- Closes the relief chamber on top of a regulator, backs its spring and guides its plunger.
- Datum: the tower's top face, measured downward. Counterbore 21 mm, 1.5 deep; thread M18 × 1 to 8.5; below that a 17 mm bore. The gas leaves through two 5 mm holes in the tower's rear wall, centred 17 down, which must stay clear.
- Plunger: 3.9 mm stem whose end is at 1.7 when closed. Its 7 mm hub ends at 14.7. It may lift 1.5 mm and no more.
- Spring: 9 mm outside, 7.4 inside, standing on the plunger at 15.7. It must be 9.2 mm long when closed, which gives 11.7 N.
- The user must not be able to change the opening pressure, or block the valve by tightening.
- Outdoors; 10,000 a year.

Opening pressure depends on the spring's length, so the cap must always end at the same depth. I give it a 20.5 mm flange, 1.5 mm thick, that is screwed home in the counterbore. The spring seat is then 6.5 mm down, and 15.7 − 6.5 = 9.2 mm.

From that seat a 7 mm sleeve reaches down to 13.2 mm. It does three jobs: it centres the spring with 0.2 mm clearance all round, guides the plunger's stem in a 4 mm bore, and stops the hub after 1.5 mm of lift. The stem's end then stays 0.2 mm below the top.

All of it is round, so it is turned from C360 brass bar, with a relief behind the thread. Two 2.5 mm holes, 11 mm apart, take a pin spanner. There is no hexagon to tempt an ordinary one. The flange only stops tightening, though: a user with a pin spanner could still unscrew the cap, and each turn would take 1 mm and about 1.4 N off the spring. So the thread is set in high-strength threadlocker, kept clear of the sleeve and its bore.

CAD program (FreeCAD, mm):

```python
"""Relief cap. From the tower's top. Screwed home on its flange, it fixes pressure and lift; its sleeve guides the plunger and centres the spring."""

from math import radians, tan
import FreeCAD as App
import Part
from FreeCAD import Vector

CAP_M = (18, 1)
TOWER_H = 77.5
LIP_Z = 59
CAP_SEAT_D = 21
PAD_T = 2
PAD_BITE = 0.2
PAD_POCKET = 1.5
PLUNGER_T = 2.5
PLUNGER_HUB = 1
PLUNGER_STEM_D = 4
RELIEF_LIFT = 1.5
CAP_FLANGE, CAP_T, SLEEVE_D, CAP_PIN_D, CAP_PIN_R, CAP_PIN_DEPTH = 1.5, 6.5, 7, 2.5, 5.5, 3
PLUNGER_Z = LIP_Z - PAD_BITE + PAD_T - PAD_POCKET
SLEEVE_END = PLUNGER_Z + PLUNGER_T + PLUNGER_HUB + RELIEF_LIFT - TOWER_H


def drill(d, depth):
    """A drill reaching depth below z = 0, with its point beyond."""
    tip = d / 2 / tan(radians(59))
    shank = Part.makeCylinder(d / 2, depth, Vector(0, 0, -depth))
    point = Part.makeCone(0, d / 2, tip, Vector(0, 0, -depth - tip))
    return shank.fuse(point)


def root(thread):
    """The diameter of a male thread's relief."""
    return round(thread[0] - 1.5 * thread[1], 1)


CAP_PINS = [Vector(x, 0, 0) for x in (-CAP_PIN_R, CAP_PIN_R)]  # for the pin spanner

bore_r = PLUNGER_STEM_D / 2
flange_r = (CAP_SEAT_D - 0.5) / 2
relief_r = root(CAP_M) / 2
thread_r = CAP_M[0] / 2
sleeve_r = SLEEVE_D / 2

profile = [
    (bore_r, 0),
    (flange_r - 0.3, 0),
    (flange_r, -0.3),
    (flange_r, -CAP_FLANGE),
    (relief_r, -CAP_FLANGE),
    (relief_r, -CAP_FLANGE - 1.5),
    (thread_r, -CAP_FLANGE - 1.5),
    (thread_r, -CAP_T + 0.75),
    (thread_r - 0.75, -CAP_T),
    (sleeve_r, -CAP_T),
    (sleeve_r, SLEEVE_END + 0.4),
    (sleeve_r - 0.4, SLEEVE_END),
    (bore_r, SLEEVE_END),
    (bore_r, 0),
]
wire = Part.makePolygon([Vector(r, 0, z) for r, z in profile])
cap = Part.Face(wire).revolve(Vector(0, 0, 0), Vector(0, 0, 1), 360)
for pin in CAP_PINS:
    cap = cap.cut(drill(CAP_PIN_D, CAP_PIN_DEPTH).translated(pin))

result = cap
Part.show(result)
```
